Needed: a beam that carries a mobile robot's two rear castors and rocks about a pivot in its middle, so that all wheels stay on an uneven floor.

Datum is the pivot's axis, which runs fore and aft.
- The pivot is a 12 mm pin with 88.8 mm between head and clip. It passes a fixed hanger 78.6 mm wide over its two cheeks, which reach 16 mm below the axis.
- The castors' top plates, 80 × 60 mm, lie 32 mm below the axis, with swivel centres 135 mm to each side. Each takes four M6 screws at 60 × 40 mm, the 60 along the beam.
- The robot's flat floor is 33 mm above the axis.

The beam must rock at least 3° each way and then stop against the floor. The pivot carries 600 N. Dry rooms. We build 50 a year.

A channel with its web down suits both jobs. The web is a flat seat for the castors, and the two legs straddle the hanger and hold the pin at both ends. It is one laser-cut blank of 4 mm S235 with two bends, zinc-plated, and needs no welding.

Outside it is 88 mm wide, which leaves 0.8 mm on the pin and 0.7 mm beside each cheek. It is 360 mm long, 5 mm past the castor plates. The legs are 52 mm high, so their ends meet the floor at 4.1°.

The pin's holes are reamed to 12.1 mm after bending, so that they line up.

Half the load on each castor bends the middle with 300 × 135 = 40.5 N m. At the section through the pin holes (4,300 mm³) that is 9 MPa. Strength does not set the 4 mm.

The part in build123d (millimetres):

```python
"""Castor beam. Its length runs along x, and z = 0 is the web's underside, 32 below the pivot's axis. CASTOR_H, ROCKER_Z and BEAM_TOP are heights above the ground."""

import math
from collections import namedtuple
from build123d import *

PITCH = {2: 0.4, 2.5: 0.45, 3: 0.5, 4: 0.7, 5: 0.8, 6: 1, 8: 1.25}
CLEAR = {2: 2.4, 2.5: 2.9, 3: 3.4, 4: 4.5, 5: 5.5, 6: 6.6, 8: 9}
UP = (0, 0, 1)
SIDES = (-1, 1)
Bore = namedtuple("Bore", "at along d depth thread sink reamed fine", defaults=(0, 0, False, 0))  # fine: the pitch of a fine thread
Bend = namedtuple("Bend", "start end angle radius")  # the flange lies to the left of start -> end
Sheet = namedtuple("Sheet", "blank thickness bends holes", defaults=((), ()))


def sin(degrees):
    return math.sin(math.radians(degrees))


def cos(degrees):
    return math.cos(math.radians(degrees))


def grid(xs, ys):
    return [(x, y) for x in xs for y in ys]


def both(value):
    return (-value, value)


def pitch_of(hole):
    return hole.fine or PITCH[hole.d]


def outline(points, plane=Plane.XY):
    """A face through corners (u, v) or (u, v, radius)."""
    if sum(a[0] * b[1] - a[1] * b[0] for a, b in zip(points, [*points[1:], points[0]])) < 0:
        points = points[::-1]
    corners, edges, ends, arcs = [Vector(p[0], p[1]) for p in points], [], [], []
    for k, (p, corner) in enumerate(zip(points, corners)):
        a, b = (corners[k - 1] - corner).normalized(), (corners[(k + 1) % len(points)] - corner).normalized()
        radius, half = p[2] if len(p) > 2 else 0, a.get_angle(b) / 2
        reach = radius * cos(half) / sin(half)
        ends.append((corner + a * reach, corner + b * reach))
        arcs.append([Edge.make_three_point_arc(ends[-1][0], corner + (a + b).normalized() * (radius / sin(half) - radius), ends[-1][1])] if radius else [])
    for k, arc in enumerate(arcs):
        edges += [Edge.make_line(ends[k - 1][1], ends[k][0]), *arc] if (ends[k - 1][1] - ends[k][0]).length > 1e-6 else arc
    return plane * Face(Wire(edges))


def drill(holes):
    """Cuts holes: a thread at its major diameter, a countersink, and the drill's point."""
    tools = []
    for h in holes:
        r, core = h.d / 2, (h.d - pitch_of(h)) / 2 if h.thread else h.d / 2
        mouth = [(h.sink / 2, 0), (r, h.sink / 2 - r)] if h.sink else []
        thread = [(r, h.thread), (core, h.thread)] if h.thread else []
        profile = [(0, -0.3), (max(r, h.sink / 2), -0.3), *mouth, *thread, (core, h.depth), (0, h.depth + 0.6 * core)]
        tools.append(Plane(h.at, z_dir=h.along) * Solid.revolve(outline(profile, Plane.XZ), 360, Axis.Z))
    add(tools, mode=Mode.SUBTRACT)


def k_factor(radius, thickness):
    return 0.38 if radius <= thickness else 0.43 if radius <= 3 * thickness else 0.5


def allowance(angle, radius, thickness):
    return math.radians(abs(angle)) * (radius + k_factor(radius, thickness) * thickness)


def setback(angle, radius, thickness):
    """How much nearer than the outside's sharp corner the middle of a bend lies in the flat."""
    return (radius + thickness) * math.tan(math.radians(abs(angle)) / 2) - allowance(angle, radius, thickness) / 2


def fold(sheet):
    """Sheet metal: extrudes the blank, bends it from the outermost flange inward, and drills it."""
    solid, far = Solid.extrude(sheet.blank, (0, 0, sheet.thickness)), 4000
    for bend in sheet.bends:
        line, width = Vector(bend.end) - Vector(bend.start), allowance(bend.angle, bend.radius, sheet.thickness)
        frame = Plane(bend.start, line, UP)
        past_root, past_bend = (frame * Solid.make_box(line.length, far, far, Plane((0, y, -far / 2))) for y in both(width / 2))
        up, angle = bend.angle > 0, abs(bend.angle)
        axis = Axis(frame.from_local_coords((0, -width / 2, sheet.thickness + bend.radius if up else -bend.radius)), line if up else -line)
        loose = solid.intersect(past_root).solids()
        roots = [f for s in loose for f in s.faces() if all(abs(frame.to_local_coords(Vector(v)).Y + width / 2) < 1e-4 for v in f.vertices())]
        flanges = [f.translate(frame.y_dir * -width).rotate(axis, angle) for s in loose for f in s.intersect(past_bend).solids()]
        solid = solid.cut(past_root).solid().fuse(*[Solid.revolve(f, angle, axis) for f in roots], *flanges).solid()
    add(solid)
    if sheet.holes:
        drill(sheet.holes)


def rounded_rect(half_x, half_y, radius):
    return [(x, y, radius) for x, y in ((half_x, half_y), (half_x, -half_y), (-half_x, -half_y), (-half_x, half_y))]


CASTOR_X = 135
CASTOR_H = 100
CASTOR_BOLTS = grid(both(30), both(20))
BEAM_T = 4
BEAM_HALF = 180
BEAM_WIDE = 44
BEAM_TOP = 152
ROCKER_Z = 132
ROCKER_PIN = 12


def channel_bends(half_length, half_width, thickness):
    """The two bends of a channel along x, and how far from the blank's middle line a leg's height starts in the flat."""
    back = setback(90, thickness + 1, thickness)
    return [Bend((-s * half_length, s * (half_width - back)), (s * half_length, s * (half_width - back)), 90, thickness + 1) for s in SIDES], half_width - 2 * back


def castor_beam():
    bends, root = channel_bends(BEAM_HALF, BEAM_WIDE, BEAM_T)
    pivot = [Bore((0, s * BEAM_WIDE, ROCKER_Z - CASTOR_H), (0, -s, 0), ROCKER_PIN + 0.1, BEAM_T + 1, reamed=True) for s in SIDES]
    bolts = [Bore((s * CASTOR_X + x, y, 0), UP, CLEAR[6], BEAM_T + 1) for s in SIDES for x, y in CASTOR_BOLTS]
    return Sheet(outline(rounded_rect(BEAM_HALF, root + BEAM_TOP - CASTOR_H, 1)), BEAM_T, bends, pivot + bolts)


with BuildPart() as beam:
    fold(castor_beam())

result = beam.part
```
